- Fixed upper half of a microscope's triple nosepiece. It carries the pivot of the turning carrier and keeps dust out of the two objectives not in use.
- Datum: the apex, where the tube's axis and the pivot axis cross at 22 degrees.
- Above, the neck ends in a spherical face of 44 mm radius about the apex, with a 17.9 mm spigot on the tube's axis. It is joined for good, and light passes through it.
- Below, the carrier has a hollow spherical face of 46 mm radius. Its three ports, 20.32 mm across, lie 22 degrees from the pivot, 120 degrees apart, in lobes of 12 mm radius.
- The carrier turns on the pivot through a 5 mm bore and a split cone, whose outer face is 55.2 mm from the apex. A wave washer, 0.6 mm when fitted, presses on the cone, backed by the head of an M3 x 5 screw.
- Users push an objective with up to 9.5 N, 61 mm from the apex along the pivot.
- 300 a year, indoors.

The cover fills the space between two spheres about one centre, so the carrier can turn under it. The shell runs from 44 to 45.98 mm radius, 0.02 mm less than the carrier's face. The wave washer takes up this 0.02 mm and presses the carrier on the cover around the stud, so the two faces are greased. At the tips of the lobes, 36 degrees from the pivot, the gap opens to only 0.02 x (1 - cos 36) = 0.004 mm, which shuts out dust.

It is milled from brass in one piece with its stud. The neck is soldered in, and the cover is then nickel plated.

- Three lobes of 11.8 mm radius follow the carrier's outline, 0.2 mm smaller. They still reach about 1 mm past the idle ports.
- An 18 mm hole, inclined 22 degrees to the stud, takes the neck's spigot with 0.05 mm all round for solder.
- The stud is 4.96 mm across, for the 5 mm bore and the split cone.
- It ends 55.8 mm from the apex. The screw seats on that end, which sets the washer's gap: 55.8 - 55.2 = 0.6 mm.
- An M3 thread runs 6 mm into it.
- A 9.5 N push acts 15 mm beyond the stud's root: 9.5 x 15 / 12 = 12 MPa, which brass bears easily.

The part in FreeCAD (millimetres):

```python
"""Nose cover."""

import math

import FreeCAD as App
import Part
from FreeCAD import Vector

PLAY = 0.04
PITCH = {1.6: 0.35, 2: 0.4, 2.5: 0.45, 3: 0.5, 4: 0.7, 5: 0.8, 6: 1}
WAVE_GAP = 0.6
LEAD_IN = 0.3
STUD_D = 5
NOSE_TILT = 22
COVER_IN = 44
CARRIER_IN = 46
CARRIER_END = 55
LOBE_R = 12
WAIST_D = 12
NECK_SEAT = 18
STUD_CONE_Z = -CARRIER_END - 0.2
STUD_END = STUD_CONE_Z - WAVE_GAP
Z = Vector(0, 0, 1)


def tapped(d, at, along, depth):
    """A blind thread, with its core hole three pitches deeper."""
    pitch = PITCH[d]
    thread = Part.makeCylinder(d / 2, depth, at, along)
    core = Part.makeCylinder((d - pitch) / 2, depth + 3 * pitch, at, along)
    return thread.fuse(core)


def pillars(r, distance, start_angle):
    """Three upright cylinders, evenly spaced around the z axis."""
    shapes = []
    for a in (0, 120, 240):
        angle = math.radians(start_angle + a)
        at = Vector(distance * math.cos(angle), distance * math.sin(angle), STUD_END)
        shapes.append(Part.makeCylinder(r, -STUD_END, at))
    return shapes


def make_nose_stud():
    r, end = (STUD_D - PLAY) / 2, STUD_END
    # The top reaches into the hollow of the cover, which trims it
    top = -COVER_IN + 1
    tip = Part.makeCone(r - LEAD_IN, r, LEAD_IN, Vector(0, 0, end))
    side = Part.makeCylinder(r, top - end - LEAD_IN, Vector(0, 0, end + LEAD_IN))
    return tip.fuse(side)


cover = Part.makeCylinder(16, -STUD_END, Vector(0, 0, STUD_END))
cover = cover.multiFuse(pillars(LOBE_R - 0.2, 15.5, 90)).removeSplitter()
for waist in pillars(WAIST_D / 2 + 0.1, 19.3, 30):
    cover = cover.cut(waist)
cover = cover.common(Part.makeSphere(CARRIER_IN - 0.02))
cover = cover.fuse(make_nose_stud()).removeSplitter()
cover = cover.cut(Part.makeSphere(COVER_IN))
cover = cover.cut(tapped(3, Vector(0, 0, STUD_END), Z, 6))

tilt = math.radians(NOSE_TILT)
outward = Vector(0, math.sin(tilt), -math.cos(tilt))
cover = cover.cut(Part.makeCylinder(NECK_SEAT / 2, 7, outward * 40, outward))

result = cover.removeSplitter()
Part.show(result)
```
